This small pedestal holds a syringe needle up while its needle shield is pulled off. One a machine, 12 a year.

All sizes are from the syringe's axis and the table top. The flange stands on the pedestal at 58 mm. The plunger rod hangs down from it and needs a space at least 13 mm wide that reaches to within 5 mm of the table. A robot slides the syringe in from the front, rod and all. At the level of the flange only the rod's stem passes, which is thinner than the 8.15 mm barrel.

A thin fork lies over the flange on spacers and keeps it down. It is fixed with two M3 screws at x = ±11 and passes the whole pull, up to 100 N upward, into the pedestal. The table has M5 threads at x = ±24, for cap screws with 8.5 mm heads. Drops of liquid may run down.

The rod comes in sideways, so the body is a channel open to the front. I mill it from 6061-T6 and anodise it.

The body is 30 mm wide, 24 mm deep and 58 mm high. A room 14 mm wide leaves side walls of 8 mm, and the M3 threads run down into the middle of them, 8 mm deep. The back is 5 mm. A roof 4 mm thick carries the flange and has an 8.6 mm slot for the rod.

The room's floor lies 2.5 mm above the table, because its lower corners have a radius of 4.2 mm. At 5 mm above the table the room is therefore 13.3 mm wide. With the floor at 3 mm it would be only 12.8 mm wide there, 0.2 mm less than the rod needs.

The pull tries to lift the body off its foot. The foot is 62 mm wide and 8 mm thick, with its screws 9 mm outside the body. Each side takes 50 N × 9 mm = 450 N mm on 24 × 8² / 6 = 256 mm³, less than 2 MPa. It hardly flexes, so the force reading stays clean.

The fillets between body and foot have a radius of 4.2 mm and end just short of the screw heads.

The part in CadQuery (millimetres):

```python
"""Flange holder. A syringe stands needle up on its flange, with its plunger rod in the room below."""

import math
import cadquery as cq

SEAT_SCREW = 24
BARREL_SLOT = 8.6
HOLDER, HOLDER_FOOT, HOLDER_ROOM, HOLDER_SCREW = (30, 24, 58), (62, 8), 14, 11  # holds a flange down, with the plunger rod in its room
PITCH = {3: 0.5, 4: 0.7, 5: 0.8, 6: 1, 8: 1.25, 12: 1.75}
CLEAR = {3: 3.4, 4: 4.5, 5: 5.5, 6: 6.6, 8: 9, 12: 13.5}
tan = lambda a: math.tan(math.radians(a))


def tapped(m, top, deep):
    """A blind thread, down from top, and the tap drill's hole beyond it."""
    core, end = (m - PITCH[m]) / 2, top - deep - 2 * PITCH[m]
    return (
        cq.Workplane("XZ")
        .polyline([(0, top), (m / 2, top), (m / 2, top - deep), (core, top - deep), (core, end), (0, end - core / tan(59))])
        .close()
        .revolve(360, (0, 0, 0), (0, 1, 0))
    )


(wide, deep, high), (foot, t), back = HOLDER, HOLDER_FOOT, HOLDER_ROOM / 2

part = (
    cq.Workplane("XZ")
    .polyline([(-foot / 2, 0), (foot / 2, 0), (foot / 2, t), (wide / 2, t), (wide / 2, high), (-wide / 2, high), (-wide / 2, t), (-foot / 2, t)])
    .close()
    .extrude(deep / 2, both=True)
    .edges("|Y")
    .edges(cq.selectors.BoxSelector((-wide / 2 - 1, -1, t - 1), (wide / 2 + 1, 1, t + 1)))
    .fillet(4.2)
)

room = (
    cq.Workplane("XZ", origin=(0, back, (2.5 + high - 4) / 2))
    .rect(2 * back, high - 4 - 2.5)
    .extrude(back + deep)
    .edges("|Y")
    .fillet(4.2)  # so low that its round corners leave the rod 13 wide at 5 above the table
)
slot = cq.Workplane("XZ", origin=(0, back, high - 5)).rect(BARREL_SLOT, 10).extrude(back + deep)
part = part.cut(room).cut(slot)

thread = tapped(3, high, 8)
for x in (-HOLDER_SCREW, HOLDER_SCREW):
    part = part.cut(thread.translate((x, 0, 0)))

seat_holes = cq.Workplane("XY").pushPoints([(-SEAT_SCREW, 0), (SEAT_SCREW, 0)]).circle(CLEAR[5] / 2).extrude(t)
result = part.cut(seat_holes)
```
